The base carries the turning column of a 210 kg robot arm on a pedestal, under 49 kNm of tilting moment in an emergency stop. Measured from the column's axis and the foot's underside, the pedestal has eight M24 threads on a 744 mm circle, 7° either side of each diagonal, and two 20 mm pins on 770 mm at 45° and 225°; the gearbox stands at 235 mm with a 340 mm rim and twelve M16 threads on 280 mm, round a 120 x 12 mm oil seal. At the rear a 256 x 226 mm connector panel stands 460 mm out, centred 124 mm up, and a 44 mm wide stop lever turns on a 30 mm pin 422 mm out and 276 mm up, and at 32° to either side it lies against a buffer, 50 mm across and 25 mm high, 120 mm along the lever from the pin; four fork-lift loops, a zeroing gauge, the lever's cover, an earth stud, a cable clamp and the gearbox's drain plug also mount here, and 50 bases are needed a year.

The moment has to spread from a 280 mm bolt circle to one of 744 mm, with cables passing inside, so the base is a hollow bell. Ductile iron, sand-cast open side down, needs one core and a pattern that 50 a year can repay.

The bell's walls are about 13 to 17 mm, but only 10 mm at the shoulder, between the core's sharp top corner and the slope outside. There, taken as a plain ring, 49 kNm / (π x 224² x 10) gives 31 MPa, and the deck's bending and the opening to the tower add to that. Before the core box is made, that corner needs a 15 mm radius, which brings the wall to nearly 14 mm. Four lobes carry the foot bolts outside the bell, where a spanner reaches them from above. The worst bolt sees 49,000 / (4 x 0.372) = 33 kN.

The deck is 30 mm thick, spot-faced 3 mm from below for the gearbox screws. A 5 mm rim centres the gearbox. The rear tower holds the panel's window, and its roof carries the stop pin in a 46 mm deep bore. Two cast horns back the buffers squarely, so that their studs carry no side load. Faces, seats and threads are milled after casting.

The part in build123d (millimetres):

```python
"""Base."""

import math
from collections import namedtuple
from functools import cache
from build123d import *

X, Y, Z = Vector(1, 0, 0), Vector(0, 1, 0), Vector(0, 0, 1)
STOCK = 4  # machining stock on cast faces
SLIP = 0.05  # clearance of a pilot or a slip fit, taken off the shaft or added to the bore
LEAD = 0.5  # lead-in chamfer
PITCH = {3: 0.5, 4: 0.7, 5: 0.8, 6: 1, 8: 1.25, 10: 1.5, 12: 1.75, 14: 2, 16: 2, 20: 2.5, 24: 3}
FINE = 1.5  # pitch of the threads that hold oil or air, and of glands
CLEAR = {3: 3.4, 4: 4.5, 5: 5.5, 6: 6.6, 8: 9, 10: 11, 12: 13.5, 16: 17.5, 20: 22, 24: 26}
Reducer = namedtuple("Reducer", "flange thick body spigot out carrier bore pilot bolts studs ring ratio kg")
RV1 = Reducer(470, 80, 400, 12, 110, 340, 130, 0, (20, 12, 436), (12, 16, 280), (220, 4), 36.75, 115)
BUFFER_D, BUFFER_H = 50, 25
LONG_GAUGE = 62
FEELER_GAP = 2
FEELER_WAY = 6.5


def polar(r, angle):
    return r * math.cos(math.radians(angle)), r * math.sin(math.radians(angle))


def circle_of(count, d, start=0):
    return [polar(d / 2, start + 360 * k / count) for k in range(count)]


def swung(points, angle, side):
    """Points along a line at an angle, and off it to one side."""
    return [tuple(Vector(u, side * v).rotate(Axis.Z, angle))[:2] for u, v in points]


def corners(a, b):
    return [(a, b), (-a, b), (-a, -b), (a, -b)]


def facing(at, way, x=None):
    """A plane at a point with its z along way; its x is the link's x where it can be, else the link's y."""
    way = Vector(way).normalized()
    x = Vector(x) if x is not None else Y if abs(way.X) > 0.99 else X
    return Plane(origin=at, x_dir=x - way * x.dot(way), z_dir=way)


def on(at, way, x=None):
    return Location(facing(at, way, x))


def spots(at, way, points):
    """Points of a pattern on the face at a place."""
    return [facing(at, way).from_local_coords((u, v, 0)) for u, v in points]


def rod(d, at, way, length, d2=None):
    """A cylinder or cone from a point along a direction."""
    if d2 is None:
        return Solid.make_cylinder(d / 2, length, facing(at, way))
    return Solid.make_cone(d / 2, d2 / 2, length, facing(at, way))


def block(x0, x1, y0, y1, z0, z1):
    return Solid.make_box(x1 - x0, y1 - y0, z1 - z0, Plane((x0, y0, z0)))


def polygon(points, radius=0):
    """A sketch through corner points, rounded by one radius."""
    area = sum(a[0] * b[1] - b[0] * a[1] for a, b in zip(points, [*points[1:], points[0]]))
    with BuildSketch(mode=Mode.PRIVATE) as shape:
        Polygon(*(points if area > 0 else points[::-1]), align=None)
        if radius:
            fillet(shape.vertices(), radius)
    return shape.sketch


def slot_shape(length, width, high, at):
    with BuildSketch(mode=Mode.PRIVATE) as outline:
        SlotOverall(length, width)
    return Solid.extrude(at * outline.face(), at.z_dir * high)


def spun(points, at=(0, 0, 0), way=Z, radius=0):
    """A solid of revolution through (radius, height) points; corners off the axis may be rounded."""
    face = polygon(points).face()
    if radius:
        face = face.fillet_2d(radius, [v for v in face.vertices() if v.X > 0 and points[0][1] != round(v.Y, 3) != points[-1][1]])
    return on(at, way) * Solid.revolve(Plane.XZ * face, 360, Axis.Z)


Cut = namedtuple("Cut", "kind at way d depth rough pitch tip lead run", defaults=(0, 0, 0, (LEAD, LEAD), None))


def faced(at, way, d, inner=0, high=STOCK):
    return [Cut("face", Vector(at), way, d, high, inner)]


def side_milled(at, out, way, wide, high, cutter=20):
    """A flat that looks toward out, cut with the side of a mill that comes from way."""
    run = out.cross(way) * wide
    return [Cut("side", Vector(at) + (out * cutter + way * high - run) / 2, way, cutter, high, run=run)]


def bored(at, way, d, depth, cored=0):
    return [Cut("bore", Vector(at), way, d, depth, cored)]


def seat(at, way, d, depth, cored=0, lead=(LEAD, LEAD)):
    """An H7 bore with a lead-in."""
    return [Cut("seat", Vector(at), way, d, depth, cored, lead=lead)]


def drilled(points, way, d, depth, pointed=False):
    return [Cut("drill", Vector(p), way, d, depth, tip=0.3 * d * pointed) for p in points]


def reamed(points, way, d, depth):
    return [Cut("ream", Vector(p), way, d, depth) for p in points]


def tapped(points, way, d, depth, pitch=None):
    return [Cut("tap", Vector(p), way, d, depth, pitch=pitch or PITCH[d]) for p in points]


def oil_ways(plugs, depth):
    """Holes to an oil room, for taper plugs M12 x 1.5 to DIN 906 at (place, way out)."""
    return [c for at, way in plugs for c in drilled([at], way, 8, depth, True) + tapped([at], way, 12, 12, FINE)]


def gauge_seat(at, way, depth):
    return drilled([at], way, FEELER_WAY, depth) + tapped([at], way, 8, 12)


def buffer_seats(plane, r, off, ends):
    """Where the buffers stand, and their way out, for what swings about the plane's z between two ends (angle, side)."""
    return [(plane.from_local_coords(*swung([(r, off)], *end)), plane.origin - plane.from_local_coords(*swung([(0, 1)], *end))) for end in ends]


def buffer_faces(seats, way, above=0):
    return [c for at, out in seats for c in side_milled(at + way * above / 2, out, way, BUFFER_D + 30, BUFFER_D + 1 + above)]


def buffer_threads(seats):
    return [c for at, out in seats for c in tapped([at], out, 10, 18)]


def machine(cuts):
    """Takes faces, bores and holes out of the piece being built."""
    holes = []
    for c in cuts:
        if c.kind == "face":
            add(rod(c.d, c.at, c.way, c.depth + 1), mode=Mode.SUBTRACT)
            continue
        if c.kind == "back":
            add(rod(c.d, c.at, -c.way, c.depth) - rod(c.rough, c.at, -c.way, c.depth), mode=Mode.SUBTRACT)
            continue
        if c.kind == "side":
            add(slot_shape(c.run.length + c.d, c.d, c.depth, facing(c.at + c.run / 2, -c.way, c.run)), mode=Mode.SUBTRACT)
            continue
        r = c.d / 2
        mouth = [(r + c.lead[0], 1), (r + c.lead[0], 0), (r, -c.lead[1])] if c.kind == "seat" else [(r, 1)]
        core, past = (r - c.pitch / 2, 2 * c.pitch) if c.kind == "tap" else (r - 0.1, 1) if c.kind == "ream" else (0, 0)
        floor = [(core, -c.depth), (core, -c.depth - past)] if past else []
        tool = spun([(0, 1), *mouth, (r, -c.depth), *floor, (0, -c.depth - past - c.tip)], c.at, c.way)
        if c.kind in ("bore", "seat"):
            add(tool, mode=Mode.SUBTRACT)
        else:
            holes.append(tool)
    if holes:
        add(holes, mode=Mode.SUBTRACT)


def drafted(u0, u1, v0, v1, low, high, at, radius=8, draft=2):
    """A pad with round corners that is widest on plane at, and leans in to both sides."""
    def outline(w):
        lean = abs(w) * math.tan(math.radians(draft))
        return at.offset(w) * polygon([(u0 + lean, v0 + lean), (u1 - lean, v0 + lean), (u1 - lean, v1 - lean), (u0 + lean, v1 - lean)], radius).wire()
    return Solid.make_loft([outline(w) for w in sorted({low, 0, high})], ruled=True)


def boss(points, low, high, at, radius=10, draft=1.5):
    """The same on any outline."""
    widest = polygon(points, radius).wire()
    return Solid.make_loft([at.offset(w) * widest.offset_2d(-0.1 - abs(w) * math.tan(math.radians(draft))) for w in sorted({low, 0, high})], ruled=True)


BASE_H, BASE_DECK, FOOT_T, FOOT_D = 235, 30, 32, 700
BELL = [(328, FOOT_T - 2), (308, 92), (252, 150), (238, 205), (205, BASE_H - 6)]
BELL_ROOM = [(313, -STOCK - 1), (312, 34), (295, 86), (239, 144), (221, BASE_H - BASE_DECK)]
LOBE_R, LOBE_W = 410, 190
FOOT_BOLTS = [polar(372, a + b) for a in (45, 135, 225, 315) for b in (-7, 7)]
FOOT_PINS, FOOT_JACKS = [polar(385, a) for a in (45, 225)], [polar(385, a) for a in (135, 315)]
TOWER_X, TOWER_W, TOWER_H, TOWER_WALL = -470, 300, 262, 14
WINDOW_W, WINDOW_H, WINDOW_SILL = 190, 208, 46
PANEL_AT, PANEL_WAY = Vector(TOWER_X + 10, 0, 124), -X
PANEL_SCREWS = [(114 * s, 98 * t) for s in (-1, 0, 1) for t in (-1, 0, 1) if s or t]
EARTH_AT = Vector(-444, -124, TOWER_H - 2)  # the earth stud's spot face, which stays bare
BASE_DRAFT = 1.5
LEAN = math.tan(math.radians(BASE_DRAFT))
FORK_X, FORK_LUG, FORK_SCREWS, FORK_SCREW_Z = 150, (215, 318, 143), (274, 302), 125
FORK_SEATS = [(Vector(s * (FORK_X - LEAN * (FORK_SCREW_Z - 20)), 0, FORK_SCREW_Z), Vector(s, 0, LEAN).normalized()) for s in (1, -1)]
PAWL_AT = Vector(-422, 0, TOWER_H + 14)
PAWL_W = 44
PAWL_T = 25
PAWL_SWING = 32
PAWL_HUB_D = 64
PAWL_PIN_D = 30
PAWL_STOPS = buffer_seats(Plane(PAWL_AT + Z * PAWL_T / 2), 120, PAWL_W / 2 + BUFFER_H, [(s * PAWL_SWING, s) for s in (1, -1)])
HORNS = [[*swung([(86, 42), (154, 42)], s * PAWL_SWING, s), (100, s * 140), (15, s * 140)] for s in (1, -1)]
HORN_Z, STOP_COVER_SCREWS = TOWER_H + 54, [(x, s * 125) for x in (-380, -340) for s in (1, -1)]
A1_GAUGE, A1_GAUGE_TOP = Vector(0, -RV1.body / 2 - FEELER_GAP - LONG_GAUGE, 249), 260
BASE_CLAMP = Vector(*polar(195, 245), BASE_H - BASE_DECK)
CABLE_WAY, TUBE_SEAL, SUMP_D, SUMP_Z = 112, (100, 120, 12), 184, BASE_H - 3
BASE_PLUG = (Vector(-78, 0, BASE_H - BASE_DECK), -Z)  # drains the gearbox, and is reached through the panel's window
BASE_CUTS = [
    *faced((0, 0, 0), -Z, 2 * LOBE_R + 30, 600),
    *faced((TOWER_X + 90, 0, 0), -Z, TOWER_W + 56, 110),
    *[c for way in (Z, -Z) for c in side_milled(Vector(PANEL_AT.X, 0, TOWER_H / 2) + way * TOWER_H / 4, PANEL_WAY, way, TOWER_W + 90, TOWER_H / 2 + 2, 80)],
    *faced((0, 0, BASE_H), Z, RV1.carrier - 10, 90, high=5),
    *seat((0, 0, BASE_H + 5), Z, RV1.carrier + 2 * SLIP, 5, cored=RV1.carrier - 10),
    *bored((0, 0, BASE_H), Z, CABLE_WAY, BASE_DECK + 1, cored=96),
    *bored((0, 0, BASE_H), Z, SUMP_D, BASE_H - SUMP_Z, cored=CABLE_WAY),
    *seat((0, 0, SUMP_Z), Z, *TUBE_SEAL[1:], cored=CABLE_WAY),
    *drilled(spots((0, 0, BASE_H), Z, circle_of(RV1.studs[0], RV1.studs[2])), Z, CLEAR[16], BASE_DECK + 1),
    *[c for p in FOOT_BOLTS for c in bored((*p, FOOT_T), Z, 50, 2)],
    *faced(PAWL_AT, Z, PAWL_HUB_D + 8), *seat(PAWL_AT, Z, PAWL_PIN_D, 46),
    *[c for s in (1, -1) for c in faced((-360, 116 * s, HORN_Z), Z, 110)],
    *buffer_faces(PAWL_STOPS, Z, 3), *faced(EARTH_AT, Z, 24),
    *faced((0, A1_GAUGE.Y + 25, A1_GAUGE_TOP), Z, 72), *side_milled(A1_GAUGE, -Y, Z, 50, 24),
]
DECK_SEAT_D, DECK_SEAT_DEEP = 30, 3  # spot faces under the deck, for the heads of the reducer's bolts
DECK_SEATS = [c for p in circle_of(RV1.studs[0], RV1.studs[2]) for c in bored((*p, BASE_H - BASE_DECK), -Z, DECK_SEAT_D, DECK_SEAT_DEEP)]
BASE_JIG = [
    *drilled([(*p, FOOT_T - 2) for p in FOOT_BOLTS], Z, CLEAR[24], FOOT_T),
    *reamed([(*p, 0) for p in FOOT_PINS], -Z, 20, FOOT_T + 2),
    *tapped([(*p, 0) for p in FOOT_JACKS], -Z, 12, FOOT_T + 4),
    *tapped([BASE_CLAMP], -Z, 8, 13),
    *gauge_seat(A1_GAUGE, -Y, 58),
    *buffer_threads(PAWL_STOPS), *tapped([(*p, HORN_Z) for p in STOP_COVER_SCREWS], Z, 6, 13),
    *oil_ways([BASE_PLUG], BASE_DECK),
    *tapped(spots(PANEL_AT, PANEL_WAY, PANEL_SCREWS), PANEL_WAY, 6, 13),
    *tapped([EARTH_AT], Z, 8, 15),
    *[c for p, way in FORK_SEATS for c in tapped([p + Y * t * y for t in (1, -1) for y in FORK_SCREWS], way, 10, 20)],
]


def base_runner():
    return drafted(FOOT_D / 2 - 9, FOOT_D / 2 + 100, -18, 18, 0, 28, Plane.XY.offset(-STOCK), 1)


@cache
def base_outside():
    with BuildPart() as base:
        for z, lean in ((-STOCK, 0), (FOOT_T, 2)):
            with BuildSketch(Plane.XY.offset(z)) as foot:
                Circle(FOOT_D / 2 - lean)
                for angle in (45, 135):
                    Rectangle(2 * (LOBE_R - lean), LOBE_W - 2 * lean, rotation=angle)
                fillet([v for v in foot.vertices() if abs(v.Y) > 1], 35)
        loft(ruled=True)
        add(spun([(0, BELL[0][1]), *BELL, (0, BELL[-1][1])], radius=40))
        add(rod(RV1.carrier + 36, (0, 0, BASE_H - 10), Z, 15, RV1.carrier + 30))
        add(drafted(TOWER_X, -250, -TOWER_W / 2, TOWER_W / 2, 0, TOWER_H + STOCK, Plane.XY.offset(-STOCK), 14, BASE_DRAFT))
        add(block(TOWER_X - 1, PANEL_AT.X - STOCK, -TOWER_W / 2, TOWER_W / 2, -STOCK, TOWER_H), mode=Mode.SUBTRACT)
        add(drafted(-300, -150, 6 - TOWER_W / 2, TOWER_W / 2 - 6, 0, BASE_H - 18, Plane.XY.offset(5), 14, 1.5))
        add([boss(horn, 0, HORN_Z + STOCK - TOWER_H + 10, Plane((PAWL_AT.X, 0, TOWER_H - 10)), 8) for horn in HORNS])
        add(rod(PAWL_HUB_D, PAWL_AT + Z * STOCK, -Z, 24, PAWL_HUB_D + 2))
        add(drafted(-22, 22, A1_GAUGE.Y - 7, A1_GAUGE.Y + 57, 0, A1_GAUGE_TOP + STOCK - 110, Plane.XY.offset(110), 8, BASE_DRAFT))
        y0, y1, top = FORK_LUG
        add([drafted(*sorted((s * (FORK_X - 36), s * FORK_X)), *sorted((t * y0, t * y1)), 0, top - 20, Plane.XY.offset(20), 4, BASE_DRAFT) for s, t in corners(1, 1)])
        add(base_runner() & block(0, FOOT_D / 2 + 1, -50, 50, -STOCK, FOOT_T))
    return base.part


@cache
def base_room():
    with BuildPart() as room:
        add(spun([(0, BELL_ROOM[0][1]), *BELL_ROOM, (0, BELL_ROOM[-1][1])], radius=30))
        half = TOWER_W / 2 - TOWER_WALL - 6
        add(drafted(TOWER_X + 28, -268, -half, half, 0, TOWER_H - 17, Plane.XY.offset(-STOCK - 1), 10, 1.5))
        add(drafted(-320, -150, 4 - half, half - 4, 0, BASE_H - BASE_DECK, Plane.XY.offset(-STOCK - 1), 10, 1.5))
        add(drafted(TOWER_X - 20, TOWER_X + 50, -WINDOW_W / 2, WINDOW_W / 2, 0, WINDOW_H - WINDOW_SILL - 5, Plane.XY.offset(WINDOW_SILL), 5, BASE_DRAFT))
        add(rod(CABLE_WAY - 8, (0, 0, BASE_H - BASE_DECK - 1), Z, BASE_DECK + 7, CABLE_WAY - 12))
        add(rod(PAWL_HUB_D - 10, PAWL_AT - Z * 56, Z, 24, PAWL_HUB_D), mode=Mode.SUBTRACT)
    return room.part


@cache
def make_base():
    with BuildPart() as base:
        add(base_outside())
        add(base_room(), mode=Mode.SUBTRACT)
        machine(BASE_CUTS + DECK_SEATS)
        machine(BASE_JIG)
    return base.part


result = make_base()
```
